Goods of up to 200 kg stand on the thin sheet floor of a delivery robot's cabinet. Three equal bearers, 170 mm apart, hold that floor up from the frame below.
- Datum: cabinet centre, y across, heights from the ground.
- Below: a steel plate with its top at z 278.
- At both ends: steel tubes along the cabinet, inner faces at y ±181, outer faces at ±211, tops at z 318.
- Above: the floor's underside at z 329, from y −251.5 to 171.
- Load: up to 1,000 N on one bearer, spread along it.
- Dry, inside a welded and painted frame.
- Number: 600 a year.

An upright web carries this load with the least steel. It is cut from 2 mm S235 by laser, needs no bending, and is welded to the plate below and the tubes at its ends.

Between the tubes the web is 362 mm long. It rises from z 278 to 329 and is 51 mm deep over most of its span. Even without help from the plate, 1,000 x 362/8 gives 45 N m, on a section modulus of 2 x 51²/6 = 867 mm³. That is 52 MPa, well below the steel's 235 MPa.

The upper edge is not symmetrical. At the front it runs on over the tube as an 11 mm high tongue to y −210, because the floor reaches far forward there. At the back it ends at y 160, short of the floor's rear edge.

The model, in FreeCAD:

```python
"""Floor bearer. A web between the long tubes; the compartment's floor lies on its upper edge."""

import FreeCAD as App
import Part
from FreeCAD import Vector

ROCKER_Y, ROCKER_T = 192, 8  # inner face and thickness of a wheel rocker in the base; the tubes lie over its middle
POST_Y = ROCKER_Y + ROCKER_T / 2
CAB_Z = 276
LOAD_T = 2
TUBE_W = 30
TUBE_H = 40
TUBE_Z = CAB_Z + LOAD_T
TUBE_TOP = TUBE_Z + TUBE_H
BEARER_Y = (-210, 160)
LINER_LOW = 329

y, (front, back), top = POST_Y - TUBE_W / 2, BEARER_Y, LINER_LOW
corners = [(back, TUBE_TOP), (back, top), (front, top), (front, TUBE_TOP)]  # rounded
outline = [(-y, TUBE_Z), (y, TUBE_Z), (y, TUBE_TOP)] + corners + [(-y, TUBE_TOP)]

points = [Vector(-LOAD_T / 2, *p) for p in outline]
bearer = Part.Face(Part.makePolygon(points + points[:1])).extrude(Vector(LOAD_T, 0, 0))
edges = [e for e in bearer.Edges if any(e.CenterOfMass.distanceToPoint(Vector(0, *p)) < 0.001 for p in corners)]
bearer = bearer.makeFillet(3, edges)

result = bearer
Part.show(result)
```
